- Four of these hang a drone's camera mount under its belly and keep rotor vibration out of the picture.
- Datum: top of the camera plate, z = 0.
- Plate: 1.6 mm thick here, with a 5 mm hole.
- Belly: underside at z = 29.8, 1.6 mm thick, with a 4 mm hole on the same axis.
- Landing legs: at the two front holes the wall of a leg's socket rises from the belly's floor, 0.9 mm from the hole's axis.
- Hung mass: 40 g on all four together.
- Vibration: mostly sideways, near 97 Hz in hover.
- Separate pins catch the plate after 2.5 mm of drop.
- Fitted by hand without tools, from below; the belly is open above at that stage.
- 0 to 40 °C, sunlight.
- Yearly need: 80,000.

To filter 97 Hz the mount must swing far more slowly than that. I make the post a plain silicone column, 6 mm thick, over the full 29.8 mm gap. At 40 Shore A, E is about 1.7 MPa, and 12EI/L³ gives 0.05 N/mm each. Four of them under 40 g resonate near 11 Hz sideways. Vertically it is about 64 Hz, a weak filter that I accept. Silicone keeps its softness in cold and sun.

The post also fastens itself. A 9 mm flange, 1.5 mm thick, carries the plate from below, with a 5 mm neck in the plate's hole. At the top a 4 mm neck fills the belly's hole, and a 7 mm button rests above it.

A 3 mm cone runs from the button to a 2.4 mm tail, 10 mm long. The assembler pulls the tail until the button springs through. The mould parts through the axis, so all these steps release.

At the two front holes in the brief the button can't seat: it needs 3.5 mm round the axis, and the leg's socket leaves 0.9 mm on one side. A smaller button doesn't help, since even the tail needs 1.2 mm. So I ask the designers of belly and plate to move their two front post holes 9.5 mm straight back, and the catch pins behind them 9.5 mm straight forward. The button then has over 5 mm all round, and all four posts keep one shape.

The model, in build123d:

```python
"""Damper post. A silicone post, drawn by its tail up through the plate, whose top lies on z = 0, and on through the belly."""

from build123d import *

SEAM_Z = 129  # the shells' parting, above the floor; heights in the shells count from it
WALL = 1.6
BOX_Z = -24.5
POST_D = 6
POST_NECK, POST_HEAD, POST_LIP, POST_CONE, TAIL_D, TAIL_L = 4, 7, 1.2, 3, 2.4, 10  # the button in the belly, and the tail that draws it in
POST_SEAT, POST_FLANGE, POST_FLANGE_T = 5, 9, 1.5  # under the plate
PLATE_Z = 74.7


def turned(profile):
    """A piece turned about z from its half section, (radius, z) corner by corner."""
    with BuildPart() as part:
        with BuildSketch(Plane.XZ):
            Polygon(*profile, align=None)
        revolve(axis=Axis.Z)
    return part.part


h = SEAM_Z + BOX_Z - PLATE_Z
button, tail = h + WALL, h + WALL + POST_LIP + POST_CONE

result = turned([(0, -WALL - POST_FLANGE_T), (POST_FLANGE / 2, -WALL - POST_FLANGE_T), (POST_FLANGE / 2, -WALL), (POST_SEAT / 2, -WALL), (POST_SEAT / 2, 0), (POST_D / 2, 0),
               (POST_D / 2, h), (POST_NECK / 2, h), (POST_NECK / 2, button), (POST_HEAD / 2, button), (POST_HEAD / 2, button + POST_LIP), (TAIL_D / 2, tail),
               (TAIL_D / 2, tail + TAIL_L - 1), (TAIL_D / 4, tail + TAIL_L), (0, tail + TAIL_L)])
```
